Two axes of our mill find their zero with an inductive switch, and each needs a flag to trip it. One design has to serve both; that makes 240 a year.

The flag sits on a flat face with two M3 threads 16 mm apart along the travel. Take the leading thread as datum. The switch's face is a plane parallel to the travel, square to the mounting face and 29 mm to the left, seen along the travel with the mounting face below. Its 12 mm sensing spot is centred 21 mm above the mounting face. It is rated for 5 mm on steel, and I want 2 mm of air. It must trip when the flag's edge, 36 mm ahead of the datum, reaches the middle of the spot, and stay tripped for 17 mm more. On one of the axes, four M5 cap screws also stand on the mounting face, with heads 8.5 mm across: level with each thread, one is 29 mm toward the switch and one 11 mm the other way.

Steel gives an inductive switch its full range, so the flag is 3 mm DC01, laser-cut and bent once. The foot lies flat on two 3.4 mm holes. The flange stands up 27 mm to the side of them, which leaves the 2 mm of air.

The flange is 31 mm high, so it covers the spot from 15 to 27 mm with some to spare. Along the travel it runs from 36 to 6 mm ahead of the datum. Those 30 mm keep the switch tripped through the 17 mm of overrun, with the far side of the spot still covered. The foot narrows to a 10 mm strip round the screws, joined to the flange by a slanting web. The strip and the flange's rear edge each clear the M5 heads by 1.75 mm. After tumbling it is powder coated against rust.

CAD program (OpenSCAD, mm):

```openscad
// Home flag.
//
// The mounting face is z = 0, and the leading thread, the datum, lies at x = 0, y = 27.
// The flange's outer face is y = 0; the flag travels toward -X.

$fn = 96;

BRACKET_T = 3.04;
CLEAR = 3.4;
NUT_BLOCK_ROWS = [18, 34];
FLAG_VANE = [-36, -6];
FLAG_H = 31;
FLAG_ROW = 27;
CORNER_R = 2;
eps = 0.01;

FLAG_SCREWS = [for (d = NUT_BLOCK_ROWS) [d - NUT_BLOCK_ROWS[0], FLAG_ROW]];

t = BRACKET_T;
x0 = FLAG_VANE[0];
x1 = FLAG_VANE[1];

function arc(center, r, from, to, steps = $fn / 4) =
    [for (i = [0:steps])
        let (a = from + (to - from) * i / steps)
        center + r * [cos(a), sin(a)]];

// Rounds the outer and the inner corners.
module rounded(r) {
    offset(r = -r) offset(delta = r)
        offset(r = r) offset(delta = -r)
            children();
}

// The bent section, y across and z up.
module section() {
    polygon(concat(
        arc([2 * t, 2 * t], 2 * t, 180, 270),
        [[4 * t, 0], [4 * t, t]],
        arc([2 * t, 2 * t], t, 270, 180),
        [[t, FLAG_H], [0, FLAG_H]]
    ));
}

module flange() {
    translate([x0, 0, 0])
        rotate([90, 0, 90])
            linear_extrude(height = x1 - x0)
                section();
}

// The corners at y = 2 * t lie within the foot of the flange.
module base() {
    linear_extrude(height = t)
        rounded(CORNER_R)
            polygon([
                [x0, 2 * t],
                [x1, 2 * t],
                [x1, FLAG_ROW - 5],
                [22, FLAG_ROW - 5],
                [22, FLAG_ROW + 5],
                [-22, FLAG_ROW + 5],
                [x0, 14]
            ]);
}

module screws() {
    for (p = FLAG_SCREWS)
        translate([p[0], p[1], -eps])
            cylinder(d = CLEAR, h = t + 2 * eps);
}

difference() {
    union() {
        flange();
        base();
    }
    screws();
}
```
